- Closes a spare port in the wall of a vacuum chamber until a user fits something else there. 3,000 a year.
- The wall is 6 mm thick at the port, with a plain hole of 13.5 mm.
- Outside, the hole has a seat 18.6 mm across and 1.6 deep for an O-ring 14 x 2, which this part must cover and squeeze.
- Round the seat is a hexagonal socket, 21.3 mm across flats, 23.3 across its rounded corners and 1.2 deep, that can keep the part from turning. The wall's 6 mm and the seat's 1.6 are measured from the socket's floor.
- Inside, a G1/4 nut 12 mm thick pulls it tight. Nothing should reach further into the chamber than the nut.
- Air pushes it inward with about 25 N. Full vacuum for days, water vapour, 5 to 40 °C.
- Removed with the nut alone, one hand inside the chamber.

The vacuum pushes the plug onto its seal, so the nut has only to squeeze the O-ring. Polypropylene is strong enough, stands water vapour and moulds with the thread in place.

Length follows from the stack: 6 through the wall and 12 in the nut make a G1/4 shank 18 long, flush with the nut.

The head is a hexagon 21 across flats, with its corners turned to 23 to clear those of the socket. Its first 1.2 mm sits in the socket, so the user turns the nut without holding the plug. It is 4.5 thick, which leaves over 3 proud to grip. Its flat underside closes the seat, and the O-ring is squeezed from 2 to 1.6, or 20%.

A solid shank of 13 would sink as it cools. I core it from the inner end with a bore of 6.5 to 7.1, stopping 1 mm into the head; 3.5 mm stays closed. The mould parts at the head's rim, away from the sealing face.

The part in build123d (millimetres):

```python
"""Port plug."""

from build123d import *

DRAFT = 1
G14_D = 13.16
SPIGOT_L = 18
SPIGOT_BORE = 6.5
HEX_AF = 21
HEX_D = 23
PLUG_HEAD_T = 4.5


def hexagon(play=0):
    """The hexagon of the head, with turned corners."""
    with BuildSketch() as outline:
        RegularPolygon((HEX_AF + play) / 2, 6, major_radius=False, rotation=30)
        Circle((HEX_D + play) / 2, mode=Mode.INTERSECT)
    return outline.sketch


def turned(*profile):
    """A solid of revolution about x, from (x, diameter) corners."""
    with BuildPart() as solid:
        with BuildSketch():
            Polygon(*[(x, d / 2) for x, d in profile], align=None)
        revolve(axis=Axis.X)
    return solid.part


def spigot(head):
    """A G1/4 spigot under a hexagon."""
    with BuildPart() as fitting:
        with BuildSketch(Plane.YZ):
            add(hexagon())
        extrude(amount=head, taper=DRAFT)
        add(turned((-SPIGOT_L, 0), (-SPIGOT_L, G14_D - 1.6), (0.8 - SPIGOT_L, G14_D), (0, G14_D), (0, 0)))
    return fitting.part


with BuildPart() as plug:
    add(spigot(PLUG_HEAD_T))
    add(turned((-SPIGOT_L, 0), (-SPIGOT_L, SPIGOT_BORE + 0.6), (1, SPIGOT_BORE), (1, 0)), mode=Mode.SUBTRACT)

result = plug.part
```
